When our pool cleaner is lifted out, the water above its filter has to run off through a hole in the hull's floor. While it works, the pump sucks inside the hull, and that same hole must stay shut or dirty water would pass the filter. This part does both, without help.

The hole is 13 × 16 mm with 3 mm corners, in a floor 2.8 mm thick. Take its middle as datum. Two 3 mm holes lie 13 mm from it toward the nose, 6 mm to either side. The outside of the floor is flat there and 11 mm above the pool's floor. A screw well begins 15.4 mm to one side of the datum.

Suction is up to 0.02 bar. Water is chlorinated, with sand. We use 100,000 a year.

A soft leaf on the outside of the floor does both jobs: suction pulls it up against the hole, and the water's weight pushes it down when the cleaner is lifted. Silicone stays supple in chlorine, so the leaf is its own hinge.

The leaf is 28.5 × 23 mm and laps the hole by 3.5 mm at the sides and the free end. At 1.5 mm thick it spans the hole under suction, which pulls with only 0.002 × 13 × 16 = 0.4 N. It also takes little of the 11 mm above the pool's floor, and its side stays 3.9 mm clear of the screw well.

Two 3 mm studs are moulded on. Each is pulled through the 2.8 mm floor and catches behind it with a 4 mm barb, so there is nothing to screw or glue. A bare stud would leave nothing to pull by: its tip enters the hole by only 0.7 mm before the barb meets the edge. So each tip runs on into a tail 2 mm thick and 12 mm long, which reaches about 10 mm into the hull and is cut off once the barb is through. The flap is pressed in a two-part mould, and the soft barbs strip out of their holes.

CAD program (build123d, mm):

```python
"""Drain flap, drawn upside down: z points down, away from the hull, and x toward the tail.
The origin lies midway between the studs on the outside of the floor, 13 mm from the hole's middle toward the nose."""

from build123d import *

WALL = 2.8
LEAF_T, STUD_D, STUD_BARB, STUD_TAIL = 1.5, 3, 0.5, 12
DRAIN_L = 13
DRAIN_W = 16
DRAIN_STUDS = (-6, 6)


def turned(points):
    """A body of revolution about z through the points (r, z)."""
    with BuildPart() as feature:
        with BuildSketch(Plane.XZ):
            Polygon(*points, align=None)
        revolve(axis=Axis.Z)
    return feature.part


def stud(d, grip, z, way):
    """A soft stud: it stands on z, is pulled by its tail through a wall that is grip thick, and catches behind it. The tail is then cut off."""
    r = d / 2
    return turned([(r, z + way * h) for r, h in ((0, -0.5), (r, -0.5), (r, grip), (r + STUD_BARB, grip), (r - 0.5, grip + 1.4),
                                              (r - 0.5, grip + 1.4 + STUD_TAIL), (0, grip + 1.4 + STUD_TAIL))])


length = DRAIN_L * 1.5 + 9
width = DRAIN_W + 7
studs = DRAIN_STUDS
grip = WALL

with BuildPart() as flap:
    with BuildSketch():
        with Locations((length / 2 - 5.5, 0)):
            RectangleRounded(length, width, 3)
    extrude(amount=LEAF_T)
    with Locations(*[(0, y) for y in studs]):
        add(stud(STUD_D, grip, 0, -1))

result = flap.part
```
